- A small bracket at the edge of a robot tool's carrier plate. It guides a corrugated conduit and one thin lead past that edge.
- Datum: the first of two M4 threads in the plate's flat top; the second is at (0, 15). The plate ends at x = 15.
- The conduit, 15.8 mm across, passes through the bracket's plane at (44, -11), at about 40° to that plane and slanting along y. It must be free to shift a little.
- The lead passes at (23, 5) in a rubber grommet made for an 8 mm hole, with a 12 mm collar.
- Keep clear of a bearing flange 54 mm across, centred at (-13, -47).
- Load: 10 N from the swinging conduit, in any direction.
- Dry, dusty hall. No edge may cut the conduit.
- 100 a year.

A flat piece does the whole job, so it is laser cut from 2.5 mm stainless sheet with no bends. Tumbling takes the burrs off the edges that the conduit rubs on, and the steel needs no coating that could wear through.

The conduit runs in a 32 × 20 mm slot, which leaves 2 mm on either side. The slot is longer along y because the slanting conduit takes up 15.8 / sin 40° + 2.5 / tan 40° = 27.6 mm there, the sheet's thickness included. The 8 mm eye takes the grommet, whose collar clears the carrier's edge by 2 mm.

One corner of the 84 × 56 mm blank is cut away, so that the tab passes the bearing flange with 8 mm to spare. That leaves it 30 mm wide where it comes off the plate. There 10 N at 29 mm gives 290 / (30 × 2.5² / 6) = 9 MPa. Outer corners are rounded to 4 mm.

The part in CadQuery (millimetres):

```python
"""Conduit tab. The origin is the middle of the uncut blank, on its underside; the brief's datum lies at (-34, 5)."""

import cadquery as cq

CLEAR = {"M3": 3.4, "M4": 4.5, "M5": 5.5, "M10": 11, "M12": 13.5}
TAB_L, TAB_W, TAB_T, TAB_R = 84, 56, 2.5, 4
TAB_CUT_L, TAB_CUT_W = 26, 26  # clears the bearing flange
TAB_SCREWS = ((-34, 5), (-34, 20))
TAB_SLOT, TAB_SLOT_L, TAB_SLOT_W = (10, -6), 32, 20
TAB_EYE, TAB_EYE_D = (-11, 10), 8

blank = (
    cq.Workplane("XY")
    .rect(TAB_L, TAB_W)
    .extrude(TAB_T)
    .pushPoints([(-TAB_L / 2, -TAB_W / 2)])
    .rect(2 * TAB_CUT_L, 2 * TAB_CUT_W)
    .cutBlind(TAB_T)
    .edges("|Z")
    .fillet(TAB_R)
)

tab = (
    blank.faces(">Z")
    .workplane(origin=(0, 0, 0))
    .pushPoints([TAB_SLOT])
    .slot2D(TAB_SLOT_L, TAB_SLOT_W, 90)
    .cutBlind(-TAB_T)
    .pushPoints(TAB_SCREWS)
    .hole(CLEAR["M4"])
    .pushPoints([TAB_EYE])
    .hole(TAB_EYE_D)
)

result = tab
```
